Needed: 800 covers a year for the thigh side of a sensor pod beside the right knee.

Datum: the pod's pivot axis; x down the leg, z away from the thigh, mm.
- The outer cover's rim lies at z = 0: 80 across round the pivot, with an arm 41 to 43 wide that runs up to x = -135.
- A leg tube, 15 across, enters at the arm's end with its axis on z = 0.
- Inside, a metal block round the tube reaches z = -9.5, and so does the pivot screw's head.
- 2.9 mm thread-forming screws hold the covers together at x = -46, y = ±14.3 and x = -120, y = ±12.6. Their seats are at z = 0.5.
- A metal lug, 42 wide, lies between z = -4 and -1 and sticks out of the pod. It turns from straight down to 100° backward.
- The thigh, up to 58 cm round, comes within 15 of z = 0 and may rub on the pod.

Knocks, light rain, -10 to 45 °C.

A shallow tray with screw seats is a plain injection moulding, and PC-ABS stands knocks against furniture. Walls are 1.5 mm with 3° draft. The back lies at z = -12.5 round the pivot and at -11.6 along the arm, which leaves 1.5 mm over the screw's head and at least 0.6 mm over the block. Its edge is rounded to at least 5 mm round the pivot, along the arm's sides and across the arm's end, because the thigh may rub there. An arm cut off square would leave a sharp edge across its end, so that edge has a round of 5 mm outside and 3.5 mm inside, which keeps the wall at 1.5 mm. The end's two upright corners stay square, to match the outer cover's rim.

The lug's slot opens at the rim, so the mould needs no slide. Its floor is at z = -4.7, 0.7 mm below the lug. At the 40 mm rim the lug's half width takes 32°, so the slot runs from 37° forward to 137° backward and leaves 5° at each end. Those ends lean 5° for the mould to shut on.

Four wells take the screws from the thigh's side, which keeps the visible cover clean. They sink the heads and rise to z = 0.5, where they meet their seats.

A half-round notch of 15.3 mm closes round the tube at the arm's end.

The part in CadQuery (millimetres):

```python
"""Right knee inner shell."""

from math import cos, degrees, radians, sin, tan
import cadquery as cq

KNEE_DROP = 467
KNEE_BEND = 100
DRAFT, SHUT_OFF = 3, 5
CLEAR = {2: 2.4, 2.2: 2.6, 2.9: 3.3, 3: 3.4, 4: 4.5, 5: 5.5}
WELL_D, WELL_WALL, WELL_FLOOR = 6.4, 1.2, 1.5  # moulded well for a screw's head
WALL = 1.5
STRUT_D = 15
SLEEVE_END = 331
KNEE_R, KNEE_BACK, KNEE_ARM_END = 40, 12.5, SLEEVE_END + 1 - KNEE_DROP
KNEE_ROWS = ((KNEE_ARM_END - 4, 20.5, 11.6), (-90, 21, 11.6), (-62, 21, 11.6), (-50, 21, 12.6), (-38, 21.5, 16), (-20, 21.5, 17))  # x, half width, top
KNEE_SCREWS = [(x, way * y) for x, y in ((-46, 14.3), (-120, 12.6)) for way in (-1, 1)]
KNEE_PIVOT, KNEE_WASHER = (5, 6, 4, 8), (5.3, 12, 1.5)  # shoulder screw: across, long, thread, its length
YOKE_Z = 0.5
LUG_Z = YOKE_Z - KNEE_PIVOT[1] + KNEE_WASHER[2]


def polar(radius, angle):
    return radius * cos(radians(angle)), radius * sin(radians(angle))


def lean(height, angle=DRAFT):
    return abs(height) * tan(radians(angle))


def drafted(d, height, angle):
    return d + 2 * tan(radians(angle)) * height


def pegs(spots, z0, z1, d0, d1):
    """Round tapered bosses from z0 down to z1, d0 across at z0 and d1 at z1."""
    peg = cq.Solid.makeCone(d0 / 2, d1 / 2, z0 - z1, cq.Vector(0, 0, 0), cq.Vector(0, 0, -1))
    return (
        cq.Workplane("XY", origin=(0, 0, z0))
        .pushPoints(spots)
        .eachpoint(lambda loc: peg.moved(loc))
        .combine()
    )


def drum(wall):
    """The round body, from its parting to its back."""
    top, back = (1 if wall else 0), wall - KNEE_BACK
    radius = KNEE_R - wall / cos(radians(DRAFT))
    return (
        cq.Workplane("XZ")
        .polyline([(0, back), (radius - lean(back), back), (radius + lean(top), top), (0, top)])
        .close()
        .revolve(360, (0, 0, 0), (0, 1, 0))
        .faces("<Z")
        .edges()
        .fillet(5 - wall)
    )


def even(rows, count=15):
    """Rows at even steps along x, on curves that pass through the given ones and never overshoot."""
    rates = [[(v - u) / (b[0] - a[0]) for u, v in zip(a, b)] for a, b in zip(rows, rows[1:])]
    slopes = [rates[0], *([2 * p * q / (p + q) if p * q > 0 else 0 for p, q in zip(a, b)] for a, b in zip(rates, rates[1:])), rates[-1]]
    for step in range(count + 1):
        x = rows[0][0] + (rows[-1][0] - rows[0][0]) * step / count
        k = sum(x > row[0] for row in rows[1:-1])
        h = rows[k + 1][0] - rows[k][0]
        t = (x - rows[k][0]) / h
        yield [(1 + 2 * t) * (1 - t) ** 2 * a + t * (1 - t) ** 2 * h * p + t * t * (3 - 2 * t) * b + t * t * (t - 1) * h * q for a, b, p, q in zip(rows[k], rows[k + 1], slopes[k], slopes[k + 1])]


def limb(wall, crown=7):
    """Half of a limb, lofted along x through the rows."""
    foot, back = (1 if wall else 0), wall - KNEE_ROWS[0][2]
    sections = []
    for x, half, _ in even(KNEE_ROWS):
        wide, narrow = half - wall + lean(foot), half - wall - lean(back)
        corners = [(-wide, foot, 0), (wide, foot, 0), (narrow, back, 0), (-narrow, back, 0)]
        face = cq.Face.makeFromWires(cq.Wire.makePolygon(corners, close=True))
        face = face.fillet2D(crown - wall, [v for v in face.Vertices() if v.Y < back / 2])
        plane = cq.Plane(origin=(x, 0, 0), xDir=(0, 1, 0), normal=(1, 0, 0))
        sections.append(face.moved(cq.Location(plane)).outerWire())
    return cq.Workplane(obj=cq.Solid.makeLoft(sections))


def rim_slot(angles, floor, parting, radius):
    """A slot down from a shell's rim; its ends lean, so that the mould's halves shut on a slope."""
    depth = parting + 1 - floor
    wider = degrees(lean(depth, SHUT_OFF) / radius)
    start, end = angles[0] - wider, angles[1] + wider
    return (
        cq.Workplane("XY", origin=(0, 0, parting + 1))
        .polyline([(0, 0), *[polar(1.2 * radius, start + (end - start) * k / 4) for k in range(5)]])
        .close()
        .extrude(-depth, taper=SHUT_OFF)
    )


LUG_SLOT_Z = LUG_Z - 0.7
KNEE_SLOT = (-37, KNEE_BEND + 37)
KNEE_END_EDGE = 5  # round across the arm's end, where the thigh may rub


def past_arm_end(wall):
    """What lies past the inner half's drafted arm end, and past the round from there to its back."""
    x, back = KNEE_ARM_END + wall, wall - KNEE_ROWS[0][2] - 0.05  # just clear of the back, so that the round cuts through it
    return (
        cq.Workplane("XZ")
        .polyline([(x - lean(10), 10), (x + lean(back), back), (x + 10, back), (x + 10, -50), (x - 30, -50), (x - 30, 10)])
        .close()
        .extrude(60, both=True)
        .edges(cq.selectors.NearestToPointSelector((x + lean(back), 0, back)))
        .fillet(KNEE_END_EDGE - wall)
    )


def knee_skin(wall=0.0):
    """The inner half of the pod."""
    return drum(wall).union(limb(wall)).cut(past_arm_end(wall))


def make_left_knee_inner_shell():
    wells = pegs(
        KNEE_SCREWS, YOKE_Z, -KNEE_BACK, WELL_D + 2 * WELL_WALL, drafted(WELL_D + 2 * WELL_WALL, KNEE_BACK, 1)
    ).intersect(knee_skin(WALL / 2))

    # The hollows of the screw wells, open toward the back
    well_floor = YOKE_Z - WELL_FLOOR
    well_hollows = pegs(KNEE_SCREWS, well_floor, -KNEE_BACK, WELL_D, drafted(WELL_D, well_floor + KNEE_BACK, 1))

    screw_holes = (
        cq.Workplane("XY", origin=(0, 0, -KNEE_BACK))
        .pushPoints(KNEE_SCREWS)
        .circle(CLEAR[2.9] / 2)
        .extrude(KNEE_BACK + YOKE_Z)
    )

    strut_notch = cq.Workplane("YZ", origin=(KNEE_ARM_END - 2, 0, 0)).circle((STRUT_D + 0.3) / 2).extrude(7)

    return (
        knee_skin()
        .cut(knee_skin(WALL))
        .cut(rim_slot(KNEE_SLOT, LUG_SLOT_Z, 0, KNEE_R))
        .union(wells)
        .cut(well_hollows)
        .cut(screw_holes)
        .cut(strut_notch)
    )


result = make_left_knee_inner_shell().mirror("XZ")
```
